Between the two frame plates of a drone there is an open gap on each side, with warm electronics behind it. We need a cover that lets air through and keeps moderate rain out.

Datum: the lower plate's underside at the middle of its straight edge; x outward, y along the edge, z up. The plates are 1.5 mm thick, with the gap from z = 1.5 to 31.5, and their edges lie flush at x = 0. The lower plate has two 3.4 mm holes at x = −6, y = ±34, reached from below. Leg bolts, their spacers and the brace that ties these together shut the gap within y = ±19.75.

The arms leave the gap beyond y = ±72, so stay inside that. Within the gap, each arm's socket has a flange as high as the gap, which shuts off what lies behind it. The flange's near end runs from x = −8.0, y = ±53.7 to x = −2.3, y = ±59.4. Outward there is free air. The cover carries only wind and handling. Temperatures run from −15 to +50 °C. Make 80 a year.

Air has to enter where rain cannot fall in, so the vents sit under a roof. A 1.2 mm back wall, 33 mm high, covers the gap and both plate edges. It has four slots of 14 × 4 mm at z = 18, centred at y = ±28 and ±45. From above them a roof slopes out and down to a hem 12 mm from the plates, and the space below is open. Air rises from underneath; drops run off the hem. There are also three 3 mm holes in the roof.

Three slots in the middle, 18 mm apart, would not do: the leg bolts' brace would cover the middle one and most of the outer two, and only about 39 of their 158 mm² would work. The four slots begin 1.2 mm beyond the brace and end 1.7 mm before the flanges, so all their 210 mm² is open.

The hood is 124 mm long and ends 10 mm before each arm. At 104 mm it would be too short: between each end and the arm socket's flange, a slit 7 mm wide and 30 mm high would stay open to the rain. A strip of closed-cell foam, 3 mm thick, 5 mm wide and 30 mm long, is stuck upright behind each end, flush with it and between the plates. The flange's edge squeezes it by 0.7 mm, which closes the last 2.3 mm. The model below is the hood without its strips.

Two 7 mm bosses reach in over the lower plate's holes. They are 13 mm tall with a 2.3 mm pilot, so thread-cutting screws from below hold the hood without inserts.

This hollow shape with inward bosses would need slides in a mould. Sintered PA12 builds it in one piece without a tool.

CAD program (CadQuery, mm):

```python
"""Side hood. Closes the gap between the plates; its sloping roof keeps the rain off a row of vents. x = 0 is the plates' edge.
A foam strip, stuck behind each end, seals it to the arm socket's flange."""

import cadquery as cq

TAPPING_L = 13
TAPPING_PILOT = 2.3
PLATE_T, PLATE_GAP = 1.5, 30
HOOD_L, HOOD_OUT, HOOD_RIDGE, HOOD_EAVE, HOOD_HEM, HOOD_WALL, HOOD_HOLES = 124, 12, 28, 13, 8, 1.2, (3, 35, 9)
HOOD_VENT, HOOD_BOSS = (14, 4, (28, 45), 18), (6, 34, 7)  # length, height, places either side, level; inward, along, diameter

wall, high, (length, height, places, level), (inward, along, boss) = HOOD_WALL, PLATE_GAP + 2 * PLATE_T, HOOD_VENT, HOOD_BOSS

piece = (
    cq.Workplane("XZ")
    .polyline([(0, 0), (wall, 0), (HOOD_OUT, HOOD_HEM), (HOOD_OUT, HOOD_EAVE), (wall, HOOD_RIDGE), (wall, high), (0, high)])
    .close()
    .extrude(HOOD_L / 2, both=True)
)
hollow = (
    cq.Workplane("XZ")
    .polyline([(wall, 0), (HOOD_OUT - wall, 0), (HOOD_OUT - wall, HOOD_EAVE - wall / 2), (wall, HOOD_RIDGE - 2 * wall)])
    .close()
    .extrude(HOOD_L / 2 - wall, both=True)
)
vents = (
    cq.Workplane("YZ")
    .pushPoints([(s * y, level) for s in (-1, 1) for y in places])  # clear of the leg bolts' brace and the arm sockets' flanges
    .slot2D(length, height)
    .extrude(wall)
)
holes = (
    cq.Workplane("XY", origin=(0, 0, HOOD_HEM))
    .pushPoints([(HOOD_HOLES[2], k * HOOD_HOLES[1]) for k in (-1, 0, 1)])
    .circle(HOOD_HOLES[0] / 2)
    .extrude(high)
)
piece = piece.cut(hollow).cut(vents).cut(holes)

for y in (-along, along):
    piece = piece.union(
        cq.Workplane("XY", origin=(0, y, PLATE_T))
        .moveTo(0, -boss / 2)
        .lineTo(-inward, -boss / 2)
        .threePointArc((-inward - boss / 2, 0), (-inward, boss / 2))
        .lineTo(0, boss / 2)
        .close()
        .moveTo(-inward, 0)
        .circle(TAPPING_PILOT / 2)
        .extrude(TAPPING_L)
    )

result = piece
```
